The key passes through a slotted stud and presses an aluminium tool pocket on to its chain link when the stud is drawn down with 4 kN. Taking the stud's axis as x 0, the key rests in two channels, each 9 mm wide, from about x ±9 to the pocket's sides at ±16.5. The stud is 17.8 mm in diameter, and the straight part of its slot is 8.5 mm wide. Lifted, its slot roof stands 4.2 mm above the channel floors, and the key must slide in under it from the side. Drawn down, the roof must stop more than 3 mm above them, or the stud meets the plate below. The key may not wander lengthwise in use, yet a fitter has to drive it out with a simple drift. Coolant mist reaches it. 600 are needed yearly.

Bright flat bar of 8 × 4 mm fits both the slot and the 4.2 mm opening as it comes, so I saw C45 to 33 mm, flush with the pocket, and mill the rest in one set-up.

A round saddle, 18 mm across and 0.5 mm deep, is cut in the top. The stud sinks into it and locks the key lengthwise, with its roof 3.5 mm above the floors and so 0.5 mm short of trouble. Each end has a notch 6 mm wide and 4.5 mm deep, where a drift finds a hold. Left bare, C45 would rust in the coolant mist and could stick in the channels, so I have the milled keys blackened and oiled, which adds no thickness that matters to the 4.2 mm opening.

Bending is the concern. With the pull spread evenly and the key held at the channels' inner edges, the moment is 2,000 × (9 − 4.45) = 9,100 N·mm. On 8 × 3.5 mm that is about 560 MPa, near the yield of bright-drawn C45. As the key sags, the load moves out toward the wings and the stress falls, but I want a proof tightening.

The part in build123d (millimetres):

```python
"""Cross key, blackened and oiled after milling."""

from build123d import *

WING_W = 33
BORE_D = 18
KEY_W = 8
KEY_T = 4
KEY_NOTCH_W = 6
KEY_NOTCH_DEPTH = 4.5
KEY_SADDLE = 0.5  # the stud is drawn into it and locks the key lengthwise

with BuildPart() as key:
    with BuildSketch():
        Rectangle(WING_W, KEY_W)
        with GridLocations(WING_W, 0, 2, 1):
            SlotOverall(2 * KEY_NOTCH_DEPTH, KEY_NOTCH_W, mode=Mode.SUBTRACT)
    extrude(amount=KEY_T)
    with Locations((0, 0, KEY_T)):
        Hole(BORE_D / 2, KEY_SADDLE)

result = key.part
```
